Each door leaf is a sandwich: two 1.27 mm aluminium skins, 38 mm apart, with soft foam between. A pull handle is bolted on from the inside by two M6 screws that pass through the whole leaf, 118 mm apart on an upright line. Tightened, each clamps with about 1 kN, and the foam would crush.

Design the piece that goes between the skins there. Take the midpoint between the screws as datum. The outer skin can be at -30 °C while the room is at 15 °C, and we don't want frost on the inside. It will be glued in before the second skin closes the leaf. Three leaves a house makes 180 a year.

The skins need a solid distance piece, and cold must not cross it. Metal tubes round the screws would hold the clamp force, but they would carry cold to the inner skin and press on small rings. A cedar block does both jobs. It is sawn from planed timber and drilled in a jig.

It is 38 mm thick, to fill the gap exactly. A face of 56 × 170 mm leaves a broad area for glue. Averaged over it, the 2 kN of both screws is only 0.2 MPa, but the thin skin passes the force on close to each screw. Under a bare 10 mm screw head, spreading at 45° through the skin, 1 kN falls on a ring 12.5 mm across round the 6.6 mm hole: 89 mm², or about 11 MPa. Cedar takes about 3 MPa across the grain, so it would dent there and the screws would slacken. Each head therefore needs a steel washer 22 mm across and 2 mm thick, which brings this down to about 2.3 MPa. On the outside, the handle's feet of about 20 × 19 mm keep it near 2.2 MPa without one.

The two holes are 59 mm above and below the middle, with 26 mm of wood left beyond each centre, so the ends don't split. At 6.6 mm they let the M6 screws pass freely; the thread is in the handle.

The part in CadQuery (millimetres):

```python
"""Pull block."""

import cadquery as cq

FOAM = 38
PULL_BLOCK = (56, 170)
PULL_PITCH = 118

result = (
    cq.Workplane("XY")
    .box(*PULL_BLOCK, FOAM, centered=(True, True, False))
    .translate((0, 0, -FOAM))
    .cut(
        cq.Workplane("XY")
        .pushPoints([(0, side * PULL_PITCH / 2) for side in (-1, 1)])
        .circle(6.6 / 2)
        .extrude(-FOAM)
    )
)
```
